This rotor lifts a quarter of a 53 g indoor toy: 0.13 N in a hover, 0.22 N at full throttle and 38,000 rpm. It turns anticlockwise seen from above. Two go on each craft, 200,000 a year, beside two of the other hand. An owner must tell the hands apart; the arm under this one carries a single raised dot.

Datum: the hub's underside on the shaft's axis, Z up. The motor shaft is 1.0 mm across and ends at Z 4. It must drive the rotor without glue or screw, and the rotor must pull off by hand. Motor torque reaches 1.15 mN m at full throttle.

The motor's holder ends level with Z 0, round a 5 mm hole; the arms below top out at Z -2.4. The rotor runs in a round duct of 46 mm. Expect strikes on furniture.

Blades that hit things should bend and recover, so the propeller is injection moulded in PP.

At 42 mm it leaves 2 mm to the duct. The two blades have a 24 mm pitch at three quarters of the radius, less toward the root, and are widest, 7.2 mm, at 14 mm radius. The section is cambered, 0.85 mm thick behind a round nose and 0.25 mm at the tail.

At full speed a blade of about 0.07 g with its centre at 12 mm pulls 0.00007 x 0.012 x 3980² = 13 N. Over some 2.2 mm² at the root that is 6 MPa, well below the 30 MPa or so that PP bears.

The hub is 3.6 mm across, so it clears the 5 mm hole. Its bore has three flats, 0.92 mm across, which crush on the 1 mm shaft over 3.7 mm; grip against 1.15 mN m is to be tested. A lead-in centres the shaft. One pip on each blade matches the arm's dot.

The model, in build123d:

```python
"""Anticlockwise propeller."""

import math
from build123d import *

THIN = 0.9
LEAD_IN = 0.3
DRAFT = 1
SEAT_DRAFT = 0.5
FIT = 0.1  # the lead-in's cone runs on this far past the flats
PIP_D = 1.2
PIP_H = 0.25
PIP_PITCH = 1.6
BLADE_PIP_R = 6
PROP_D, PROP_PITCH, ROOT_ANGLE = 42, 26, 32
HUB_D, HUB_H = 3.6, 5
HUB_BORE, HUB_FLATS, HUB_GRIP = 1.1, 0.92, 4  # three flats in the bore crush on the 1 mm shaft
BLADE_Z = 3
BLADE_ROWS = [(1, 2.8), (4, 3.5), (7, 4.8), (10.5, 6.3), (14, 7.2), (17, 6.7), (19, 5.5), (20.3, 3.7), (PROP_D / 2, 1.2)]  # radius and width
BLADE_T, BLADE_TAIL = 0.85, 0.25  # thickest, and at the trailing edge; a thinner blade doesn't fill
AEROFOIL = [(0.03, 0.55), (0.13, 0.9), (0.4, 1), (0.8, 0.92)]  # shares of the width behind the round nose, and of the thickness there
CAMBER_R = 14  # of the mean line
UP = (Align.CENTER, Align.CENTER, Align.MIN)
DOWN = (Align.CENTER, Align.CENTER, Align.MAX)


def lean(height, angle=DRAFT):
    """How far a drafted wall leans over that height."""
    return height * math.tan(math.radians(angle))


def pip_radii(first, hand):
    """One pip marks the anticlockwise hand (1), two the clockwise (-1)."""
    return [first + k * PIP_PITCH for k in range(1 if hand > 0 else 2)]


def mean_line(r, y, hand):
    """Height of the blade's cambered middle at radius r, y across it; hand 1 lifts when it turns anticlockwise."""
    slope = PROP_PITCH / math.hypot(math.tau * r, PROP_PITCH / lean(1, ROOT_ANGLE))
    return BLADE_Z + hand * slope * y - y**2 / (2 * CAMBER_R)


def blade(hand):
    """Lofted through aerofoils with a round nose and a thin tail."""
    with BuildPart() as wing:
        for r, width in BLADE_ROWS:
            heights = [*((hand * width * (0.5 - back), share * BLADE_T) for back, share in AEROFOIL), (-hand * width / 2, BLADE_TAIL)]
            upper, lower = ([(y, mean_line(r, y, hand) + side * height / 2) for y, height in heights] for side in (1, -1))
            nose = (hand * width / 2, mean_line(r, hand * width / 2, hand))
            with BuildSketch(Plane.YZ.offset(r)):
                with BuildLine():
                    Spline(*reversed(upper), nose, *lower)
                    Line(lower[-1], upper[-1])
                make_face()
        loft()
        with Locations(*[(r, 0, BLADE_Z + BLADE_T / 2 + PIP_H) for r in pip_radii(BLADE_PIP_R, hand)]):
            Sphere(PIP_D / 2, arc_size1=-20, align=DOWN)
    return wing.part


hand = 1

hub = HUB_D / 2
with BuildPart() as propeller:
    with BuildSketch(Plane.XZ) as section:
        Polygon((0, 0), (hub - lean(BLADE_Z, SEAT_DRAFT), 0), (hub, BLADE_Z), (hub - lean(HUB_H - BLADE_Z, SEAT_DRAFT), HUB_H), (0, HUB_H), align=None)
        fillet(section.vertices().group_by(Axis.Y)[-1].sort_by(Axis.X)[-1], THIN)
    revolve(axis=Axis.Z)
    with PolarLocations(0, 2):
        add(blade(hand))
    with BuildSketch():
        Circle(HUB_BORE / 2)
        RegularPolygon(HUB_FLATS / 2, 3, major_radius=False, mode=Mode.INTERSECT)
    extrude(amount=HUB_GRIP, mode=Mode.SUBTRACT)
    Cone(HUB_FLATS / 2 + LEAD_IN, HUB_FLATS / 2 - FIT, LEAD_IN + FIT, align=UP, mode=Mode.SUBTRACT)

result = propeller.part
```
